A grinding head screws into a round body and must be locked there at whatever angle the fitter sets. Please design what locks it.

Take the body's flat front face as datum. The body is 41.5 mm across, and nothing may stand out beyond that. The head's neck, M32x1, enters the body. The head's shoulder, 37 mm across, stands 9.5 mm ahead of the datum, and 0.5 mm more or less once the head has been turned to its angle. Full thread on the neck starts 1.5 mm behind that shoulder. For 4.5 mm ahead of the shoulder the head is no wider than 37 mm.

The grinding force and the drive together try to turn the head with 2.8 N·m; I want several times that in hand. Fitters release and reset it with an ordinary open spanner, in dust and oil mist. 400 a year.

A jam nut does this with one piece: it runs on the neck's own thread and presses on the body's face. At 30 N·m it pulls, even when dry, about 30 / (0.2 × 0.032) = 4.7 kN, and at a friction of 0.12 its face alone resists about 10 N·m, over three times the load.

The shoulder can come as near as 9.0 mm, so I make the ring 8.5 mm long. Its first 1.5 mm is opened to 32.4 mm, to clear the end of the neck's thread; 7 mm of thread remain.

It is turned from stainless 303 tube, which needs no coating. The jam face is cut in the same chucking as the thread, so it bears all round. Two flats 38 mm apart run the full length for the spanner and leave 3 mm over the thread. Flats 36 mm apart wouldn't take an ordinary spanner: one for 36 mm is about 12 mm thick, the gap between body and shoulder is only 9 to 10 mm, and the 37 mm shoulder doesn't pass between the jaws. A 38 mm spanner, about 13 mm thick, reaches over the shoulder, and with the narrow part of the head it has at least 9.0 + 4.5 = 13.5 mm of room. The front slopes from 41.5 down to 39 mm over 3 mm, towards the narrower head; it stays wider than the flats, so they are open in front.

The part in CadQuery (millimetres):

```python
"""Lock ring. Its front is at z = 0, and Z runs toward the body, whose front face (the datum) is at z = 8.5."""

import cadquery as cq

EDGE = 0.3
BODY_D = 41.5  # outside of the body, and of the ring
RING_X = 45
HEAD_SLEEVE_X = 53.5
SEAM = 0.4
RING_AF = 38  # the spanner's jaws pass over the head's 37 mm shoulder
RING_NOSE_D, RING_NOSE_L = 39, 3  # wider than the flats, which so run out at the front
NECK_THREAD_D = 32


def flats(across, z, length):
    """What two spanner flats, square to Y, take away."""
    return (
        cq.Workplane("XY", origin=(0, 0, z))
        .pushPoints([(0, across), (0, -across)])
        .rect(2 * across, across)
        .extrude(length)
    )


RING_L = HEAD_SLEEVE_X - RING_X
RING_OUT = [
    (RING_NOSE_D / 2, 0),
    (BODY_D / 2, RING_NOSE_L),
    (BODY_D / 2, RING_L - SEAM),
    (BODY_D / 2 - SEAM, RING_L),
]
RING_IN = [
    (NECK_THREAD_D / 2 + 0.2, 0),
    (NECK_THREAD_D / 2 + 0.2, 1.3),
    (NECK_THREAD_D / 2, 1.5),
    (NECK_THREAD_D / 2, RING_L - EDGE),
    (NECK_THREAD_D / 2 + EDGE, RING_L),
]

ring = (
    cq.Workplane("XZ")
    .polyline(RING_IN + RING_OUT[::-1])
    .close()
    .revolve(360, (0, 0, 0), (0, 1, 0))
    .cut(flats(RING_AF, 0, RING_L))
)

result = ring
```
